Liquid spilled on a hot plate runs off its edge. A well underneath has to catch 200 ml and keep it from the insulation below. The plate reaches 300 °C.

Heights count down from the surrounding deck's top face, positions from the plate's centre.
- The deck has an opening 230.2 square; the well is welded into it.
- The plate is 220 square; its lower edge is at 15.
- Screw heads under the plate, on a 3 x 3 grid of pitch 88, reach down to 17.6.
- Insulation starts at 25 and must not be pressed.
- Five tubes pass through and are welded in: one of 114.3 diameter in the centre, four of 16 at (±65, ±65). Their open tops, at 16, set the highest level the liquid may reach.
- Solvents and water; must not leak.
- 300 a year.

Between screw heads at 17.6 and insulation at 25 there is little height, so the well is wide and flat. At 23 deep it clears the insulation by 2 mm, and its floor lies 4.4 mm under the screw heads.

That puts the floor 6 mm below the tubes' tops. The area inside the walls, less the tubes, is 228² − 11,065 = 40,900 mm², so it holds 0.245 l.

It is folded from 1 mm stainless 304, laser cut, 230 square outside. Two walls run the full width and cover the edges of the other two, which gives a closed line for the TIG weld at each corner. The plate's edge stands 4 mm inside the walls, so drips fall into the well. The tube holes are 0.2 mm larger than the tubes, close enough to weld all round. Each well is tried with water once the tubes are in.

CAD program (OpenSCAD, mm):

```openscad
// Drip well. Welded into the deck, it shuts in the insulation and holds 0.24 l of what runs off the platen.
// z = 0 is the underside of its floor, 23 below the deck's top face; z points up.

$fn = 96;

THIN = 1;
PLAY = 0.2;
SEAM = 0.1;
WELL = 230;
WELL_H = 23;
WIRE_TUBE = [114.3, 1.6];  // diameter, wall
MOUNT_TUBE = [16, 1];
MOUNT_PITCH = 130;
eps = 0.01;

MOUNT_AT = [for (x = [-1, 1], y = [-1, 1]) [x, y] * MOUNT_PITCH / 2];

function arc(r, from, to, steps = $fn / 4) =
    [for (i = [0:steps]) let (a = from + (to - from) * i / steps) r * [cos(a), sin(a)]];

// Quarter bend about the origin, with tongues of t that run into the floor and the wall
module bend(t) {
    polygon(concat(
        [[-t, -2 * t]], arc(2 * t, -90, 0), [[2 * t, t]],
        [[t, t]], arc(t, 0, -90), [[-t, -t]]
    ));
}

// A floor with four walls bent up at a radius of t; sides and ends are [length, height].
module folded(width, depth, t, sides, ends) {
    translate([-width / 2 + 2 * t, -depth / 2 + 2 * t, 0])
        cube([width - 4 * t, depth - 4 * t, t]);
    for (turn = [0:3]) {
        across = turn % 2 == 0;
        out = across ? width : depth;
        span = across ? depth : width;
        wall = across ? sides : ends;
        length = wall[0];
        height = wall[1];
        centre = out / 2 - 2 * t;
        rotate([0, 0, 90 * turn]) {
            translate([centre, 0, 2 * t])
                rotate([90, 0, 0])
                    linear_extrude(min(length, span - 4 * t), center = true)
                        bend(t);
            translate([centre + t, -length / 2, 2 * t])
                cube([t, length, height - 2 * t]);
        }
    }
}

// End walls of the full width cover the edges of the side walls.
module lapped_box(size, height) {
    folded(size, size, THIN, [size - 2 * (THIN + PLAY), height], [size, height]);
}

difference() {
    lapped_box(WELL, WELL_H);  // its corners are TIG welded tight; they are drawn as folded
    translate([0, 0, -eps])
        cylinder(r = WIRE_TUBE[0] / 2 + SEAM, h = THIN + 2 * eps, $fn = 360);
    for (p = MOUNT_AT)
        translate([p[0], p[1], -eps])
            cylinder(r = MOUNT_TUBE[0] / 2 + SEAM, h = THIN + 2 * eps);
}
```
